At the back of an SC plug the jacket of a 2.4 mm fibre cord is slit, laid over a metal tail and has to be clamped there for good, so that it can't creep out of the plug when the cord is tugged or bent. Taking the step at the front of this joint as zero, there is a metal land 3.65 mm across up to 0.8 mm, then the 3.2 mm tail to 4.0 mm, coned over its last 0.6 mm; the jacket's wall is 0.3 mm. The clamp waits on the cord until then, an elastic boot with a bore of about 4.3 mm goes over it afterwards, and 1,000,000 a year are needed.

A plain ring that is crimped needs no thread, no glue and no shape beyond a tube, so I cut it from brass C260, a grade that takes cold forming well.

Over the tail the jacket is 3.2 + 2 × 0.3 = 3.8 mm across. The ring starts with a 4.0 mm bore and a 4.5 mm outside, so it slides over the jacket with 0.1 mm to spare all round. Crimping closes the bore to 3.65 mm, onto the land at the front. The land thus sets the squeeze: the jacket's wall goes from 0.3 to 0.225 mm, a quarter, and can't be crushed further.

At 3.5 mm long, the ring covers the land and 2.7 mm of jacket, and ends 0.1 mm past the start of the tail's cone. Crimped, it is 4.19 mm across and slips inside the boot.

The model, in FreeCAD:

```python
"""SC jacket ring, drawn as crimped.

Z runs from the plug's front toward the cord; the step at the front of the joint is at Z = 24.7.
"""

from math import sqrt

import FreeCAD as App
import Part
from FreeCAD import Vector

CORD_D = 2.4
JACKET_BORE = 1.8
JACKET_CRIMPED = 0.75 * (CORD_D - JACKET_BORE)  # both its walls, squeezed by a quarter between a tail and its crimp
SC_CRIMP_STEP = 24.7
SC_TAIL_D = 3.2
SC_RING_SEAT = SC_TAIL_D + JACKET_CRIMPED
SC_RING_D = 4.5
SC_RING_BORE = 4.0
SC_RING_L = 3.5


def crimped(d, bore, onto):
    """Outside diameter of a tube after its bore is closed down."""
    return sqrt(d * d - bore * bore + onto * onto)


bore = SC_RING_SEAT
d = crimped(SC_RING_D, SC_RING_BORE, bore)

base = Vector(0, 0, SC_CRIMP_STEP)
result = Part.makeCylinder(d / 2, SC_RING_L, base).cut(Part.makeCylinder(bore / 2, SC_RING_L, base))

Part.show(result)
```
